- Function: plug into one spring contact of a slide-on 20 V tool battery and lead the current to a soldered wire.
- Datum: the battery's nose face when home, and the top plane of its tongue.
- Spring contact: grips a plate 0.8 mm thick, from the nose face to 12 mm behind it, at depths of 2.4 to 9.6 mm.
- Insulating carrier: holds the blade from 5 to 11 mm ahead of the nose face.
- Solder joint: about 16 mm deep, 7 to 11 mm ahead of the nose face, for wire up to 2 mm over its insulation; on the plus blade, for the 0.8 mm leg of a fusible link, which leads on to the wire.
- Current: 1 A on average, 6 A with both motors stalled; the fuse is 7.5 A. The link on the plus blade comes before it, and is 15 A.
- Plugged in and out daily; damp air.
- Four to a robot, so 600 a year.

The spring sets the thickness, 0.8 mm. Brass C260 conducts well, solders easily and is stiff enough to stand free. Nickel plating guards it against damp and wear.

The blade is a flat L, laser-cut, with no bends. Its long arm is 21 × 6 mm: 6 mm sits in the carrier and 10 mm enters the contact, 2 mm short of the bottom. The two corners that lead into the spring are rounded by 2 mm. They guide the blade only in height: left square and 0.8 mm thick, the end that must part the spring would scrape the contact daily. So a flat bevel on each face, 1 mm long and 0.25 mm deep, thins this end to 0.3 mm. The bevels run into the rounded corners and leave only 0.3 mm of the height square at the top and bottom, which enters when the spring is already open. Behind them, 9 mm of the blade in the contact keeps its full thickness. They are milled after the laser cutting and before plating, so that the nickel covers them too.

The tail is 4 mm wide and reaches 15 mm below the blade's top edge, down to the wire. A 1.8 mm eye there holds the strands for soldering. It is also the narrowest section, 2.2 × 0.8 = 1.76 mm², so the fuse's 7.5 A means 4.3 A/mm². A partial short between the link and the fuse can draw the link's 15 A for as long as it lasts, or 8.5 A/mm²; over the eye's 1.8 mm that makes less than 0.02 W, which the blade carries off. A dead short draws far more until the link melts, in hundredths of a second; even 300 A, the most that the link can break, makes 5.7 W there and warms the eye by only 0.6 °C a millisecond.

The model, in CadQuery:

```python
"""Contact blade, lying flat.

x runs toward the battery, from 11 mm ahead of its nose face; y points up, from 3 mm below the top plane of its tongue; z is the thickness.
"""

import cadquery as cq

BLADE_T = 0.8
BLADE_L = 21
BLADE_H = 6
BLADE_TAIL = 15
BLADE_TAIL_W = 4
BEVEL_L = 1
BEVEL_DEPTH = 0.25  # on each face, which leaves a tip 0.3 thick

blade = (
    cq.Workplane("XY")
    .polyline([(0, 0), (0, -BLADE_TAIL), (BLADE_TAIL_W, -BLADE_TAIL), (BLADE_TAIL_W, -BLADE_H), (BLADE_L, -BLADE_H), (BLADE_L, 0)])
    .close()
    .moveTo(BLADE_TAIL_W / 2, BLADE_TAIL_W / 2 - BLADE_TAIL)
    .circle(0.9)  # solder eye
    .extrude(BLADE_T)
    .edges("|Z and >X")
    .fillet(2)
)

# the bevels that part the spring, milled before plating
bevels = (
    cq.Workplane("XZ")
    .polyline([(BLADE_L - BEVEL_L, 0), (BLADE_L, 0), (BLADE_L, BEVEL_DEPTH)])
    .close()
    .polyline([(BLADE_L - BEVEL_L, BLADE_T), (BLADE_L, BLADE_T - BEVEL_DEPTH), (BLADE_L, BLADE_T)])
    .close()
    .extrude(BLADE_H)
)

result = blade.cut(bevels)
```
